- Carries 10 kg along a linear motor stage and holds the coil 0.8 mm above the magnet track. Datum: middle, underside; x along travel.
- Guide blocks, 72.6 × 34, tops at z 5, y ±48; four M4 × 5 threads each, 26 × 26; grease nipples at the −x end.
- Coil unit 158 × 58, top at z 3.1; M4 at x 0 and ±32, y ±11.
- Fixed cover: z 16.5 to 28.5, out to y ±53.5. The load bolts on above it.
- Buffers, Ø14, at y ±38.5, z 6.5, met at x ±70.
- Side −y: head bracket, M4 at x ±5, z 17; vane 14 wide, x 35, z 7.
- Side +y: socket plate, M4 at x ±5 and 22, z 17.
- Leads: Ø7 out below at x 50.5; Ø4 across the top at x 60.
- Pull 900 N down, thrust 247.5 N.
- 600 yearly.

The load must get past a fixed cover, so the carriage is a low deck with a wing on each side. The deck's top at z 13 runs 3.5 under the cover. The wings rise to z 31, 2.5 above it, with M5 threads and a dowel hole for the load.

Stiffness matters more than strength, since the coil is pulled toward the magnets. Taken as a beam 126 wide and only 8 thick over the 96 mm span, the deck sags 900 × 96³/(48 × 69,000 × 5,376) = 0.045 mm, small beside the gap.

It is milled from 6061-T6 plate, with the seats of blocks and coil cut in one setting so that the gap stays even. The −y block bears on a shoulder; the other has 0.3 of room to find its own line. Under each block screw 4 mm of metal remains, so an M4 × 8 enters 4 of the 5 mm thread.

Both leads lie in open ways, and go in with their connectors on. Round grooves let a grease gun reach the nipples.

The part in FreeCAD (millimetres):

```python
"""Carriage."""

import FreeCAD as App
import Part
from FreeCAD import Vector

PITCH = {3: 0.5, 4: 0.7, 5: 0.8, 6: 1.0}
TAP_DRILL = {3: 2.5, 4: 3.3, 5: 4.2, 6: 5.0}
CLEARANCE = {3: 3.4, 4: 4.5, 5: 5.5}
COUNTERBORE = {3: 6.0, 4: 8.0, 5: 9.5}
CHIP_PITCHES = 3  # a blind hole is drilled so many pitches past its thread
LEAD_IN, REAM_STOCK = 0.3, 0.2
WIDTH = 145
FLANK_Y = WIDTH / 2
BED_Z = 16
RAIL_Y = 48
SEAT_Z = 32
PIN_D, PIN_DEPTH = 5, 8  # H7 holes for the user's ISO 2338 dowels
BLOCK_L = 72.6
BLOCK_W = 34
BLOCK_H = 28
BLOCK_PITCH = 26
TRACK_T = 6
MAGNET_T = 3
SKIN_T = 0.3
AIR_GAP = 0.8  # the glue under magnets and skin takes 0.1 of it
MAGNET_Z = BED_Z + TRACK_T
COIL_Z = MAGNET_Z + MAGNET_T + SKIN_T + AIR_GAP
COIL_W = 58
CORE_H = 28
KEY_X = (-32, 0, 32)
KEY_SCREW_Y = 11
BACK_T = 4
CARRIAGE_Z = 55
WING_L, WING_T, WING_H = 110, 13.5, 31
DECK_L, DECK_W, DECK_T, DECK_R = 140, 90, 13, 6.5  # 3.5 under the cover, which a hand's 100 N bends by 3
BLOCK_SEAT = SEAT_Z + BLOCK_H - CARRIAGE_Z
COIL_SEAT = COIL_Z + CORE_H + BACK_T - CARRIAGE_Z
COIL_PLAY, BLOCK_PLAY = 0.2, 0.3  # the far block finds its own place
POCKET_L, POCKET_Y, POCKET_R = 80, 24, 5
GREASE_D, GREASE_DEPTH = 16, 4.5  # a round groove lets the grease gun reach each nipple
BLOCK_SCREW_Z, COIL_SCREW_Z = 9, 9  # floors of the counterbores
TOOL_Y, TOOL_X = 66, (-50, -25, 25, 50)  # M5, with a dowel hole in the middle
TOOL_THREAD = 8
SIDE_X, SIDE_Z = (33, 45), (18, 25)  # M3, for the bracket of the user's cable chain
SIDE_HOLES = [(side * x, z) for side in (-1, 1) for x in SIDE_X for z in SIDE_Z]
SIDE_THREAD, WING_END_THREAD, VANE_THREAD, BRACKET_THREAD = 6, 4.4, 5.3, 8
WING_END_Z = 16.5
WINDOW_X, WINDOW_W, WINDOW_Z, WINDOW_H, WINDOW_R = 48.5, 10, 8, 6, 1.6
CHANNEL_Y, CHANNEL_DEPTH, CHANNEL_R = 66, 9.5, 3.5  # the spare cable way behind the near wing's window
REBATE_X, REBATE_W = 47, 19  # open below, as deep as the blocks' seats: the motor lead is laid in under the far wing
CLIP_X = 42.5
CLIP_Y = 66
TRENCH_X, TRENCH_W, TRENCH_DEPTH = 60, 4.2, 3.8  # open above: the encoder lead is laid across the deck
CLAMP_SCREW_X, CLAMP_SCREW_Y, CLAMP_THREAD = 54.5, 18, 6.8
VANE_X, VANE_SEAT_W, VANE_SEAT_H, VANE_SEAT_DEPTH = 35, 14.4, 12, 2
VANE_SCREW_SPAN, VANE_SCREW_Z = 7, 7
BRACKET_SCREW_X, BRACKET_SCREW_Z = 5, 17
PLATE_SCREW_X = 22  # the far wing has a third screw, for the socket plate
CORNER_R = 2  # of the deck's four outer corners
BLOCK_SCREWS = [(i * BLOCK_PITCH / 2, side * RAIL_Y + j * BLOCK_PITCH / 2) for side in (-1, 1) for i in (-1, 1) for j in (-1, 1)]
COIL_SCREWS = [(x, side * KEY_SCREW_Y) for x in KEY_X for side in (-1, 1)]
VANE_SCREWS = [side * VANE_X + k * VANE_SCREW_SPAN / 2 for side in (-1, 1) for k in (-1, 1)]
BRACKET_SCREWS = [(side * BRACKET_SCREW_X, BRACKET_SCREW_Z) for side in (-1, 1)]
PLATE_SCREWS = [*BRACKET_SCREWS, (PLATE_SCREW_X, BRACKET_SCREW_Z)]
WING_SCREWS = {-1: BRACKET_SCREWS, 1: PLATE_SCREWS}
CLAMP_SCREWS = [(CLAMP_SCREW_X, side * CLAMP_SCREW_Y) for side in (-1, 1)]
SIDES = (-1, 1)
UP = (0, 0, 1)
DOWN = (0, 0, -1)
NEAR = (0, -1, 0)
LEFT = (-1, 0, 0)


def on(point, normal):
    """A place on a face, its z pointing out of the metal."""
    x_dir = Vector(0, 1, 0) if normal[0] else Vector(1, 0, 0)
    z_dir = Vector(*normal)
    return App.Placement(Vector(*point), App.Rotation(x_dir, z_dir.cross(x_dir), z_dir, "ZXY"))


def cut_at(part, places, tool):
    return part.cut([tool.transformed(place.toMatrix()) for place in places])


def bore(part, places, d, depth):
    return cut_at(part, places, Part.makeCylinder(d / 2, depth, Vector(0, 0, -depth)))


def drill_depth(size, thread):
    return thread + CHIP_PITCHES * PITCH[size]


def lead_in(part, places, d):
    return cut_at(part, places, Part.makeCone(d / 2, d / 2 + LEAD_IN, LEAD_IN, Vector(0, 0, -LEAD_IN)))


def reamed(part, places, d, depth):
    """A blind dowel hole, drilled 1 past the reamer."""
    part = lead_in(part, places, d)
    part = bore(part, places, d, depth)
    return bore(part, places, round(d) - REAM_STOCK, depth + 1)


def tapped(part, places, size, thread):
    """A blind tapped hole."""
    part = lead_in(part, places, size)
    part = bore(part, places, size, thread)
    return bore(part, places, TAP_DRILL[size], drill_depth(size, thread))


def mirrored(half):
    """A whole outline from its right half; corners are (u, v) or (u, v, radius)."""
    return [*half, *[(-u, *rest) for u, *rest in reversed(half)]]


def prism(corners, height):
    """A solid over the corners, rounded where a corner has a radius."""
    points = [Vector(c[0], c[1], 0) for c in corners]
    solid = Part.Face(Part.makePolygon([*points, points[0]])).extrude(Vector(0, 0, height))
    for radius in sorted({c[2] for c in corners if len(c) > 2}):
        spots = [Vector(c[0], c[1], height / 2) for c in corners if c[2:] == (radius,)]
        edges = [e for e in solid.Edges if any((e.CenterOfMass - s).Length < 1e-4 for s in spots)]
        solid = solid.makeFillet(radius, edges)
    return solid


def rounded_box(x, y, length, width, radius, height):
    """A box about (x, y), standing on z = 0, with rounded upright edges."""
    u, v = length / 2, width / 2
    return prism([(x - u, y - v, radius), (x + u, y - v, radius), (x + u, y + v, radius), (x - u, y + v, radius)], height)


def carriage_outline():
    wing, deck = WING_L / 2, DECK_L / 2
    return mirrored([(wing, -FLANK_Y), (wing, -DECK_W / 2, DECK_R), (deck, -DECK_W / 2, CORNER_R),
                     (deck, DECK_W / 2, CORNER_R), (wing, DECK_W / 2, DECK_R), (wing, FLANK_Y)])


def block_pocket(side):
    """From y to y; the near block bears on the outer wall."""
    return side * POCKET_Y, side * (RAIL_Y + BLOCK_W / 2 + (BLOCK_PLAY if side > 0 else 0))


CHANNEL = (-WINDOW_X, -(CHANNEL_Y + POCKET_Y) / 2, WINDOW_W, CHANNEL_Y - POCKET_Y, CHANNEL_R)  # middle, sizes and corner
REBATE = (REBATE_X, (FLANK_Y + POCKET_Y) / 2 + 2, REBATE_W, FLANK_Y - POCKET_Y + 2 * POCKET_R, POCKET_R)

carriage = prism(carriage_outline(), DECK_T)
for side in SIDES:
    y = side * (FLANK_Y - WING_T / 2) - WING_T / 2
    carriage = carriage.fuse(Part.makeBox(WING_L, WING_T, WING_H, Vector(-WING_L / 2, y, 0)))
carriage = carriage.removeSplitter()
carriage = carriage.makeChamfer(LEAD_IN, [e for e in carriage.Edges if e.CenterOfMass.z > WING_H - 1e-4])

# Underside: seats of coil and blocks, and the cable ways
coil_seat_w = COIL_W + 2 * COIL_PLAY
carriage = carriage.cut(Part.makeBox(DECK_L, coil_seat_w, COIL_SEAT, Vector(-DECK_L / 2, -coil_seat_w / 2, 0)))
for inner, outer in map(block_pocket, SIDES):
    carriage = carriage.cut(rounded_box(0, (inner + outer) / 2, POCKET_L, abs(outer - inner), POCKET_R, BLOCK_SEAT))
for way, depth in ((CHANNEL, CHANNEL_DEPTH), (REBATE, BLOCK_SEAT)):
    carriage = carriage.cut(rounded_box(*way, depth))
carriage = carriage.removeSplitter()
carriage = carriage.makeChamfer(LEAD_IN, [e for e in carriage.Edges if e.CenterOfMass.z < 1e-4])
places = [on((-DECK_L / 2, side * RAIL_Y, GREASE_DEPTH - GREASE_D / 2), LEFT) for side in SIDES]
carriage = bore(carriage, places, GREASE_D, (DECK_L - BLOCK_L) / 2)
carriage = tapped(carriage, [on((CLIP_X, CLIP_Y, BLOCK_SEAT), DOWN)], 3, CLAMP_THREAD)

# From above: screws of blocks and coil, the encoder lead's trench, and the tool face
places = [on((x, y, WING_H), UP) for x, y in BLOCK_SCREWS]
carriage = bore(carriage, places, COUNTERBORE[4], WING_H - BLOCK_SCREW_Z)
carriage = bore(carriage, places, CLEARANCE[4], WING_H)
places = [on((x, y, DECK_T), UP) for x, y in COIL_SCREWS]
carriage = bore(carriage, places, COUNTERBORE[4], DECK_T - COIL_SCREW_Z)
carriage = bore(carriage, places, CLEARANCE[4], DECK_T)
carriage = carriage.cut(Part.makeBox(TRENCH_W, WIDTH, TRENCH_DEPTH,
                                     Vector(TRENCH_X - TRENCH_W / 2, -WIDTH / 2, DECK_T - TRENCH_DEPTH)))
carriage = tapped(carriage, [on((x, y, DECK_T), UP) for x, y in CLAMP_SCREWS], 3, CLAMP_THREAD)
places = [on((x, side * TOOL_Y, WING_H), UP) for x in TOOL_X for side in SIDES]
carriage = tapped(carriage, places, 5, TOOL_THREAD)
carriage = reamed(carriage, [on((0, side * TOOL_Y, WING_H), UP) for side in SIDES], PIN_D, PIN_DEPTH)

# Outer faces of the wings; the near one has the window and the vane's seats
window_depth = FLANK_Y - CHANNEL_Y + CHANNEL_R
window = rounded_box(-WINDOW_X, WINDOW_Z, WINDOW_W, WINDOW_H, WINDOW_R, window_depth)
carriage = cut_at(carriage, [on((0, window_depth - FLANK_Y, 0), NEAR)], window)
vane_seat = rounded_box(0, 0, VANE_SEAT_W, 2 * VANE_SEAT_H, WINDOW_R, VANE_SEAT_DEPTH)
carriage = cut_at(carriage, [on((k * VANE_X, VANE_SEAT_DEPTH - FLANK_Y, 0), NEAR) for k in SIDES], vane_seat)
places = [on((x, VANE_SEAT_DEPTH - FLANK_Y, VANE_SCREW_Z), NEAR) for x in VANE_SCREWS]
carriage = tapped(carriage, places, 3, VANE_THREAD)
places = [on((x, side * FLANK_Y, z), (0, side, 0)) for side in SIDES for x, z in SIDE_HOLES]
carriage = tapped(carriage, places, 3, SIDE_THREAD)
places = [on((x, side * FLANK_Y, z), (0, side, 0)) for side in SIDES for x, z in WING_SCREWS[side]]
carriage = tapped(carriage, places, 4, BRACKET_THREAD)
places = [on((end * WING_L / 2, side * TOOL_Y, WING_END_Z), (end, 0, 0)) for end in SIDES for side in SIDES]
carriage = tapped(carriage, places, 4, WING_END_THREAD)

result = carriage.removeSplitter()
Part.show(result)
```
